A robot's wrist swings in a fork and carries the last reducer in its nose. Datum: the crossing of bend axis y and twist axis x, in mm.

- Fork: inner faces at y = -34 and +34; on the right one a boss, 88 across round the bend axis, stands in to y = -30. The wrist swings ±130°, and the cheeks run back beside it.
- Right: a reducer's output, 50 across, face at y = -27, eight M3 threads on a 40 circle. Behind it an 8 × 19 × 6 bearing and 1 for a spring.
- Left: a trunnion with a 48 spigot, its flange seated at y = 26, four M3 screws on a 58 circle.
- Front: a bearing cartridge with a 56 spigot, seated at x = 156, and a reducer on it with six M4 screws on a 71 circle.
- Inside: a greased pair of mitre gears at the crossing, and a 26 to 32 thick tube along x.
- Zero: a 5 mm gauge blade drops into a notch of both links, at the left cheek's end for bending and at the top of the front face for twisting.
- Torque: 28 N m bending, 57 at peak; twisting 10 and 30.
- Light. 200 a year.

The piece is hollow in two directions and has to be light, so it is an aluminium casting with one core, heat treated to T6. Milling it from solid would mean reaching deep cavities through small mouths. 

The flanks are cast at ±31.5 mm and stay flat to x = 80, because the cheeks still pass there at full bend. From there they run out by x = 130 into a nose about 82 mm across, enough for the reducer's 71 mm screw circle. Round the bend axis the right flank is milled back to y = -28.5, 96 mm across, and so clears the cheek's boss by 1.5 mm.

Between gear chamber and bend reducer stands a 9 mm wall. Eight M3 screws pass through it from inside. At 2 N m each clamps with about 3.1 kN, and friction holds 8 × 3.1 kN × 0.15 × 20 mm = 74 N m against 57.

O-ring recesses at both open seats keep the grease in, and two M8 × 1 plugs at the back fill and vent the chamber.

The model, in build123d:

```python
"""Wrist body."""

import math
from collections import namedtuple
from build123d import *

PX, NX, PY, NY, PZ, NZ = (1, 0, 0), (-1, 0, 0), (0, 1, 0), (0, -1, 0), (0, 0, 1), (0, 0, -1)
ORIGIN = (0, 0, 0)
DRAFT = 1.5
END_STOCK = 5  # on ends that lie across the parting, before their draft
LEAD = 0.5  # lead-in chamfer
EDGE_BREAK, BREAK_TIP = 0.5, 1  # chamfer on cut edges that a hand meets, and how far beside the edge the mill's point runs
GRIP = 0.01  # interference of a fixed bearing in its housing; half of it on every bearing's shaft
SLIDE = 0.01  # play of an outer ring that floats in its housing
PITCH = {3: 0.5, 4: 0.7, 5: 0.8, 6: 1, 8: 1.25, 10: 1.5, 12: 1.75, 14: 2, 16: 2}
CLEAR = {3: 3.4, 4: 4.5, 5: 5.5, 6: 6.6, 8: 9, 10: 11, 12: 14, 14: 15.5, 16: 17.5}
Drill = namedtuple("Drill", "points up d depth")
Ream = namedtuple("Ream", "points up d depth")
Tap = namedtuple("Tap", "points up d depth through pitch", defaults=(False, None))
Spot = namedtuple("Spot", "points up d rise")  # spot face or counterbore
Sink = namedtuple("Sink", "points up d depth")  # blind, ending in the drill's point
Countersink = namedtuple("Countersink", "points up d")  # breaks a hole's edge
Pocket = namedtuple("Pocket", "points up length width r rise")
Round = namedtuple("Round", "points up d rise cored", defaults=(0,))  # round face or relief; cored: the opening before it is cut
Seat = namedtuple("Seat", "points up d rise cored", defaults=(0,))  # bored H7, with a lead-in; over 100 across it is finish-milled
Track = namedtuple("Track", "points up d bore r rise")  # a flat ring, milled with corners of radius r
Slit = namedtuple("Slit", "points up width length reach turn", defaults=(0,))  # sawn from the side, to its points
Groove = namedtuple("Groove", "points up d width")  # turned in a bore
Rim = namedtuple("Rim", "points up arcs")  # a face's broken edge: arcs (x, y, radius, from, to) and the straights between them, with the metal on the right
GROOVE_DEPTH = 1.15
GROOVE_W = 2.1


def facing(point, up):
    """The plane at a point whose normal is up."""
    return Plane(point, x_dir=PY if abs(up[0]) == 1 else PX if up[0] == 0 else PZ, z_dir=up)


def spread(centre, up, offsets):
    return [tuple(facing(centre, up).from_local_coords(offset)) for offset in offsets]


def polar(r, angle):
    return r * math.cos(math.radians(angle)), r * math.sin(math.radians(angle))


def circle(centre, up, pcd, count, start=0):
    return spread(centre, up, [polar(pcd / 2, start + 360 * k / count) for k in range(count)])


def drafted(r, height):
    """The radius of a cast form at this height over its parting."""
    return r - abs(height) * math.tan(math.radians(DRAFT))


def faced_end(cone):
    """The radius of a cast cone's end, once its stock is faced off."""
    (d0, z0), (d1, z1) = cone[-2:]
    return (d1 + END_STOCK * (d0 - d1) / (z1 - z0)) / 2


def ring_recess(centre, up, bore):
    """Room in a face for an O-ring of this bore."""
    return Round([tuple(Vector(centre) - Vector(up) * GROOVE_DEPTH)], up, bore + 2 * GROOVE_W, GROOVE_DEPTH)


ZERO_W = 5
ZERO_L = 14


def zero_notch(mouth, up, depth):
    """Notches on the roll and twist axes stand upright, the others lie along X."""
    sides = (ZERO_L, ZERO_W) if up[1] else (ZERO_W, ZERO_L)
    return Pocket([tuple(Vector(mouth) - Vector(up) * depth)], up, *sides, ZERO_W / 2, depth)


WAVE_PCD = 71
WAVE_SCREWS = 6
WAVE_OUT_D = 50
WAVE_L = 24
WAVE_RECESS = 56


def wave_case(centre, up):
    return circle(centre, up, WAVE_PCD, WAVE_SCREWS)


def wave_output(centre, up):
    return circle(centre, up, 40, 8, 22.5)


Bearing = namedtuple("Bearing", "bore od width inner outer journal seat sliding")
B6008, B6909, B698 = [Bearing(bore, od, *sizes, bore + GRIP / 2, od - GRIP, od + SLIDE) for bore, od, *sizes in ((40, 68, 15, 49, 49.4), (45, 68, 12, 53, 53.4), (8, 19, 6, 11.5, 11.9))]
SPRING_H = 1
FORE_R = 51
CHEEK_Y = 51
WRIST_R = 47
WRIST_Y = 31.5
WRIST_END = 156
WRIST_CONE = [(86, 0), (82, WRIST_END + END_STOCK)]
WRIST_FLATS = (80, 130)  # the flat sides run out between these
WRIST_ROOM = [(32, 0), (32, 46), (46, 56), (50, 98), (66, 120), (66, 136), (50, 144), (50, 200)]
WRIST_SEAT = WAVE_L - CHEEK_Y
CHAMBER_D = 48
CHAMBER_Y = -18
TRUNNION_Y = 26
TRUNNION_PCD = 58
WRIST_HOLES = Drill(wave_output((0, WRIST_SEAT, 0), NY), NY, CLEAR[3], CHAMBER_Y - WRIST_SEAT)
TRUNNION_TAPS = Tap(circle((0, TRUNNION_Y, 0), PY, TRUNNION_PCD, 4, 45), PY, 3, 10)
TWIST_CASE_TAPS = Tap(wave_case((WRIST_END, 0, 0), PX), PX, 4, 10)
MITRE_PLUGS = Tap([(5 - WRIST_R, 0, z) for z in (-11, 11)], NX, 8, 24, True, 1)  # fill and vent of the mitre gears' chamber
PILOT_SEAT = Seat([(0, WRIST_SEAT + B698.width + SPRING_H, 0)], NY, B698.sliding, B698.width + SPRING_H)  # for the far end of the bend shaft
WRIST_FACE = WRIST_SEAT - 1.5
WRIST_RIMS = [Rim([(0, WRIST_FACE, 0)], NY, [(0, 0, drafted(WRIST_R, WRIST_FACE), 300, 60)]), Rim([(WRIST_END, 0, 0)], PX, [(0, 0, faced_end(WRIST_CONE), 360, 0)])]
WRIST_CUTS = [
    Round([(0, TRUNNION_Y, 0)], PY, 66, 6, 38), Seat([(0, CHAMBER_Y, 0)], PY, CHAMBER_D, TRUNNION_Y - CHAMBER_Y), ring_recess((0, TRUNNION_Y, 0), PY, CHAMBER_D), TRUNNION_TAPS,
    Round([(0, WRIST_FACE, 0)], NY, 2 * WRIST_R + 2, 4), Seat([(0, WRIST_SEAT, 0)], NY, WAVE_OUT_D, WRIST_SEAT - WRIST_FACE), PILOT_SEAT, WRIST_HOLES,
    Round([(WRIST_END, 0, 0)], PX, 88, 6, 46), Seat([(WRIST_END - 8, 0, 0)], PX, WAVE_RECESS, 8, 50), ring_recess((WRIST_END, 0, 0), PX, WAVE_RECESS), TWIST_CASE_TAPS,
    Spot(MITRE_PLUGS.points, NX, 14, 5), MITRE_PLUGS, zero_notch((FORE_R + 7, WRIST_Y, 0), PY, 2), zero_notch((WRIST_END, 0, 43), PX, 6), *WRIST_RIMS]


def outline(circles):
    """A face bounded by arcs (x, y, radius) and their tangents, anticlockwise; a negative radius is a hollow."""
    if len(circles) == 1:
        return Face(Wire.make_circle(circles[0][2], Plane((*circles[0][:2], 0))))
    pairs = list(zip(circles, circles[1:] + circles[:1]))
    ways = [math.atan2(b[1] - a[1], b[0] - a[0]) + math.asin((a[2] - b[2]) / math.dist(a[:2], b[:2])) for a, b in pairs]

    def rim(c, way):
        return c[0] + c[2] * math.sin(way), c[1] - c[2] * math.cos(way)

    edges = []
    for (a, b), way, onward in zip(pairs, ways, ways[1:] + ways[:1]):
        turn = (onward - way) % math.tau if b[2] > 0 else -((way - onward) % math.tau)
        edges += [Edge.make_line(rim(a, way), rim(b, way)), Edge.make_three_point_arc(rim(b, way), rim(b, way + turn / 2), rim(b, onward))]
    return Face(Wire(edges))


def boss(circles, start, end, edge=0):
    """An outline drawn along Z from start to end with draft, its far edge rounded."""
    with BuildPart() as part:
        extrude(outline(circles), abs(end - start), taper=DRAFT)
        if edge:
            fillet(part.faces().sort_by(Axis.Z)[-1].edges(), edge)
    solid = part.solid() if end > start else part.solid().mirror(Plane.XY)
    return solid.moved(Pos(0, 0, start))


def side_boss(circles, start, end, edge=0):
    """The same along Y, for an outline in X and Z."""
    return boss(circles, -start, -end, edge).moved(Plane.XZ.location)


def slab(circles, near, far, edge=0, parting=0):
    """An outline in X and Z, drafted both ways from the parting."""
    return side_boss(circles, parting, near, edge) + side_boss(circles, parting, far, edge)


def roof(low, high, half, plane=Plane.YZ):
    """What lies between two faces that are drafted both ways from y = 0."""
    drop = half * math.tan(math.radians(DRAFT))
    points = [(0, low), (half, low + drop), (half, high - drop), (0, high), (-half, high - drop), (-half, low + drop)]
    return Solid.extrude(plane.offset(-500) * Face(Wire.make_polygon(points)), plane.z_dir * 1000)


def along_x(z=0):
    return facing((0, 0, z), PX)


def section(outside, bore=(), lead=0):
    """Half the section of a round piece as (radius, z), anticlockwise, with its square outer corners broken."""
    bore = bore or [(0, outside[0][1]), (0, outside[-1][1])]
    start = [(0, outside[0][1])] if bore[0][1] > outside[0][1] else []
    points = [Vector(d / 2, z) for d, z in [*start, *outside, *bore[::-1]]]
    broken = []
    for a, b, c in zip(points[-1:] + points, points, points[1:] + points[:1]):
        before, after = (b - a).normalized(), (c - b).normalized()
        size = min(lead, (b - a).length * 0.3, (c - b).length * 0.3)
        broken += [b - before * size, b + after * size] if lead and b.X and before.cross(after).Z > 0.99 else [b]
    return [(p.X, p.Y) for p in broken]


def turned(outside, bore=(), lead=0, plane=Plane.XY):
    """A solid of revolution from lists of (diameter, z)."""
    with BuildPart() as part:
        with BuildSketch(Plane.XZ):
            Polygon(*section(outside, bore, lead), align=None)
        revolve(axis=Axis.Z)
    return part.solid().moved(plane.location)


def lying(outside, z=0):
    """A round cast body along X, with drafted ends."""
    return turned(outside, plane=along_x(z)) & roof(outside[0][1] + 1, outside[-1][1] - 1, 80, Plane(ORIGIN, x_dir=PY, z_dir=NZ))


def rod(d, start, end, plane=Plane.XY):
    return Solid.make_cylinder(d / 2, end - start, plane.offset(start))


def pitch_of(tap):
    return tap.pitch or PITCH[tap.d]


def rim_edges(rim):
    """A rim's arcs and straights in order; one that turns all round is closed."""
    arcs = [Edge.make_three_point_arc(*[Vector(x, y) + Vector(polar(r, start + (end - start) * (half + k) / 4)) for k in range(3)])
            for x, y, r, start, end in rim.arcs for half in (0, 2)]
    closed = abs(round(sum(end - start for *_, start, end in rim.arcs))) == 360
    edges = []
    for arc, onward in zip(arcs, [arc @ 0 for arc in arcs[1:]] + [arcs[0] @ 0 if closed else arcs[-1] @ 1]):
        edges += [arc] if arc @ 1 == onward else [arc, Edge.make_line(arc @ 1, onward)]
    return edges


def cutter(cut):
    """The room that one machined feature leaves, with its mouth or floor at the origin."""
    if isinstance(cut, Rim):
        edges, depth = rim_edges(cut), BREAK_TIP + EDGE_BREAK
        with BuildPart() as room:
            with BuildSketch(Plane(edges[0] @ 0, x_dir=Vector(PZ).cross(edges[0] % 0), z_dir=edges[0] % 0)):
                Polygon((BREAK_TIP, -depth), (BREAK_TIP + depth + 0.5, 0.5), (BREAK_TIP - depth - 0.5, 0.5), align=None)
            sweep(path=Wire(edges))
        return room.solid()
    if isinstance(cut, Pocket):
        with BuildPart() as room:
            with BuildSketch():
                if 2 * cut.r < min(cut.length, cut.width):
                    RectangleRounded(cut.length, cut.width, cut.r)
                else:
                    SlotOverall(max(cut.length, cut.width), 2 * cut.r, rotation=90 * (cut.width > cut.length))
            extrude(amount=cut.rise + 0.5)
        return room.solid()
    if isinstance(cut, Track):
        with BuildPart() as room:
            add(rod(cut.d, 0, cut.rise + 0.5))
            Hole(cut.bore / 2)
            fillet(room.edges().group_by(Axis.Z)[0], cut.r)
        return room.solid()
    if isinstance(cut, Slit):
        return Solid.make_box(cut.length, cut.reach, cut.width, Plane((-cut.length / 2, -cut.reach, -cut.width / 2))).rotate(Axis.Z, cut.turn)
    if isinstance(cut, Groove):
        return rod(cut.d, 0, cut.width)
    if isinstance(cut, (Spot, Round)):
        return rod(cut.d, 0, cut.rise + 0.5)
    if isinstance(cut, Seat):
        return turned([(cut.d, 0), (cut.d, cut.rise - LEAD), (cut.d + 3 * LEAD, cut.rise + LEAD / 2)])
    if isinstance(cut, Sink):
        return turned([(cut.d / 4, -cut.depth - 0.225 * cut.d), (cut.d, -cut.depth), (cut.d, 0.5)])
    if isinstance(cut, Countersink):
        return turned([(cut.d / 2, -cut.d / 4), (cut.d + 1, 0.5)])
    if isinstance(cut, Tap) and not cut.through:
        core = cut.d - pitch_of(cut)
        return turned([(core, -cut.depth - 2 * pitch_of(cut)), (core, -cut.depth), (cut.d, -cut.depth), (cut.d, 0.5)])
    return rod(cut.d, -cut.depth - 0.5 * (not isinstance(cut, Ream)), 0.5)


def machine(*cuts):
    """Cuts faces, seats and holes into the piece that is being built."""
    for cut in cuts:
        tool = cutter(cut)
        add([tool.moved(facing(point, cut.up).location) for point in cut.points], mode=Mode.SUBTRACT)


def wrist_core():
    return turned(WRIST_ROOM, plane=along_x()) + side_boss([(0, 0, CHAMBER_D / 2 - 2.5)], CHAMBER_Y + 2.5, WRIST_Y + 25)


def wrist_casting(cored=True):
    """The knuckle round the mitre gears, and the cone that carries the twist reducer."""
    with BuildPart() as wrist:
        add(lying(WRIST_CONE))
        with BuildSketch():
            Polygon((-1, WRIST_Y), (WRIST_FLATS[0], WRIST_Y), (WRIST_FLATS[1], WRIST_R - 3), (-1, WRIST_R - 3), align=None)
            mirror(about=Plane.XZ)
        extrude(amount=WRIST_R, both=True, mode=Mode.SUBTRACT)
        add(slab([(0, 0, WRIST_R)], -WRIST_Y, WRIST_Y, 3))
        if cored:
            add(wrist_core(), mode=Mode.SUBTRACT)
    return wrist.part


with BuildPart() as wrist:
    add(wrist_casting())
    machine(*WRIST_CUTS)

result = wrist.part
```
